Robot fingers made of hard painted plastic let small parts slip, so each fingertip and thumb gets a gripping surface. It goes on a flat on the inner side of the tip. On the fingers that flat is 22.4 mm long and narrows toward the tip, from about 14.5 mm wide through 12.7 in the middle to 9 at the end, and on the thumb it is about 25 mm long. Thumb and finger press on a part with about 20 N. The surface will wear and must be easy to replace. One type should serve all ten digits, which makes 1,000 a year.

The finger's flat is the smaller one, so it sets the size for all ten: 22 × 10.5 mm, which lies just inside the edges so that no lip overhangs and peels. Corners of 4 mm radius are there for the same reason. A pad 12 mm wide would fit the middle of the flat, but near the fingertip it would overhang by up to 0.4 mm on each side. At 10.5 mm it stays at least 0.3 mm inside the flat's sides.

Rubber gives the friction, and 2 mm of it lets a small part sink in a little. At 20 N over some 217 mm² the mean pressure is only 0.09 MPa, so nothing stiffer is called for.

A flat pad needs no mould. It is laser-cut from sheet and glued on, and a worn one is peeled off and replaced.

CAD program (CadQuery, mm):

```python
"""Finger pad."""

import cadquery as cq

result = cq.Workplane("XY").rect(10.5, 22).extrude(2).edges("|Z").fillet(4)
```
